We need the upper disc of a rotary pipette stand: it keeps the pipettes upright, and people turn the rotor by its edge. Measure heights from the trough bottoms of the tray below.

The troughs run all round at radii of 35, 50, 65 and 78.5 mm; inside 28 mm there is none. Make at least 85 places for barrels of 5 to 11 mm, at least 20 of them good for 14 mm. Stay below 190 mm, so that short pipettes can be gripped.

A 24 mm polypropylene sleeve carries the disc. Its top end is at 167.5 mm and tapers 1 in 20 on the diameter to 23 mm, with a 20 mm bore and one notch 4 mm wide and 9 mm deep. It is pushed in by hand and may seat 3 mm deeper. A fixed 19 mm post runs through, and your part is the rotor's upper bearing on it.

A hand may lean on the edge with 20 N. Bleach, ethanol, 121 °C steam. Volume is 20,000 a year.

Four rings of cells, 15, 22, 24 and 37, stand over the four troughs and give 98 places. The tightest passes 12.0 mm, and the 24 in the third ring pass 15.3 mm. The cells widen upward, which leads the tips in and frees the mould's cores. The centre is closed, since nothing drains below it, and is cored from beneath between thin ribs.

The 20 N on the edge bends the webs most toward the hub, so the grid deepens from about 5 mm next to the band to 10 mm there. That cuts the stress at the hub to about a third of an even 6 mm grid's. I estimate 23 MPa, still to be tested.

The hub points down and grips the sleeve's taper over 18 mm, with a key in its notch and 7 mm of room above the sleeve. A 2 mm shoulder with a 20 mm hole runs on the post.

It is moulded in polypropylene through a diaphragm across that hole, so the plastic flows outward evenly; drilling the diaphragm out leaves the bearing.

The part in CadQuery (millimetres):

```python
"""Guide disc; heights from the top of its band, which lies 172.5 mm above the tray's trough bottoms."""

from math import asin, degrees, radians, tan
import cadquery as cq

DRAFT = tan(radians(1))
WALL = 2
EDGE = 0.3
TAPER, TAPER_L = 1 / 20, 20  # on the diameter
SLEEVE_PRESS = 0.045
GRIP = 18  # of the sleeve in the guide disc's hub
KEY_W, KEY_L, KEY_DRAFT = 3.8, 4, 0.5  # a key in the hub drives the sleeve by its notch
SLEEVE_D = 24
ROOT_R = 0.5
RIB_DRAFT = 0.5
HUB_D, JOURNAL_D = 28, 20
SHOULDER = 2  # floor of the sleeve's socket
FIRST_WEB = -90  # one web of each ring faces the front, -y
HUB_ROOT_D = 28.6
GUIDE_D, BAND_H, BAND_LIP, GUIDE_HUB_L = 178, 6, 1, 23
CROWN = 4  # the grid deepens toward the hub, to bear a knock on the rim
RING_R, RING_W = (25, 42, 56.5, 74), 1.8
PLACES = (15, 22, 24, 37)  # cells over the four troughs, for 12 mm barrels and 15 mm in the third ring
WEB_W = (2.4, 2.1, 1.7, 1.6)  # between the cells, at the underside
CELL_DRAFT, CELL_R = (2, 2, 2, 3), 1  # cells widen upward as a lead-in
SPOKES, SPOKE_W = PLACES[0], 1.2  # ribs under the closed centre, in line with the first webs


def taper_r(d, z):
    """The radius of a tube's taper, z from its end."""
    return (d - (TAPER_L - z) * TAPER) / 2


def socket(d, floor, mouth, keyed=False):
    """The room for a tube whose end lies at z = 0; a key rises from its floor on the +x side."""
    room = (
        cq.Workplane("XZ")
        .polyline([(0, floor), (taper_r(d, floor), floor), (taper_r(d, mouth), mouth), (0, mouth)])
        .close()
        .revolve(360, (0, 0, 0), (0, 1, 0))
    )
    if keyed:
        key = (
            cq.Workplane("XY", origin=((JOURNAL_D + EDGE) / 2, 0, floor))
            .rect(KEY_W, KEY_W, centered=(False, True))
            .extrude(KEY_L - floor, taper=KEY_DRAFT)
        )
        room = room.cut(key)
    return room


def cell(inner, outer, count, web, height, flare):
    """One of a ring of openings from radius inner to outer, between webs; its first web lies along +x."""
    pitch = 360 / count
    near, far = (degrees(asin(web / 2 / radius)) for radius in (inner, outer))
    near_arc = cq.Edge.makeCircle(inner, angle1=near, angle2=pitch - near)
    far_arc = cq.Edge.makeCircle(outer, angle1=far, angle2=pitch - far)
    throat = (
        cq.Sketch()
        .edge(far_arc)
        .segment(far_arc.endPoint(), near_arc.endPoint())
        .edge(near_arc)
        .segment(near_arc.startPoint(), far_arc.startPoint())
        .assemble()
        .vertices()
        .fillet(CELL_R)
    )
    return cq.Workplane("XY").placeSketch(throat).extrude(height, taper=-flare).translate((0, 0, -BAND_H))


def around(opening, count):
    """A full ring of the opening, from the first web on."""
    return (
        cq.Workplane("XY")
        .polarArray(0, FIRST_WEB, 360, count)
        .eachpoint(lambda place: opening.val().moved(place))
    )


def grid_underside():
    """The underside of the outer webs as (r, z): they rise toward the band, whose lip stands below them."""
    band = GUIDE_D / 2 - RING_W
    return [(RING_R[-1], -BAND_H), (band + EDGE / 2, BAND_LIP - BAND_H), (band + EDGE, -BAND_H)]


r, hub, journal, seat = GUIDE_D / 2, HUB_D / 2, JOURNAL_D / 2, GRIP - GUIDE_HUB_L
band, depth = r - RING_W, BAND_H + CROWN
inners = [ring + RING_W / 2 for ring in RING_R]
centre, *outers = [*(ring - RING_W / 2 for ring in RING_R), band]

# Crowned plate with its hub and band
disc = (
    cq.Workplane("XZ")
    .polyline([
        (journal, CROWN), (journal, -GUIDE_HUB_L), (hub - (GUIDE_HUB_L - BAND_H) * DRAFT, -GUIDE_HUB_L),
        (hub, -BAND_H), *grid_underside(), (r, -BAND_H), (r - BAND_H * DRAFT, 0), (RING_R[0], CROWN),
    ])
    .close()
    .revolve(360, (0, 0, 0), (0, 1, 0))
    .edges(cq.selectors.BoxSelector((-1, -1, -1), (1, 1, 1)))  # the rim's circle, centred on the origin
    .fillet(ROOT_R)
)
room = socket(SLEEVE_D - SLEEVE_PRESS, seat + SHOULDER - CROWN, GRIP, keyed=True)
disc = disc.cut(room.rotate((0, 0, 0), (1, 0, 0), 180).translate((0, 0, seat)))

# The closed centre is cored from below
pocket = cell(HUB_ROOT_D / 2, centre, SPOKES, SPOKE_W, depth - WALL, -RIB_DRAFT)
disc = disc.cut(around(pocket, SPOKES))

# A ring of cells over each trough
for inner, outer, count, web, flare in zip(inners, outers, PLACES, WEB_W, CELL_DRAFT):
    opening = cell(inner, outer, count, web, depth, flare)
    disc = disc.cut(around(opening, count))

result = disc
```
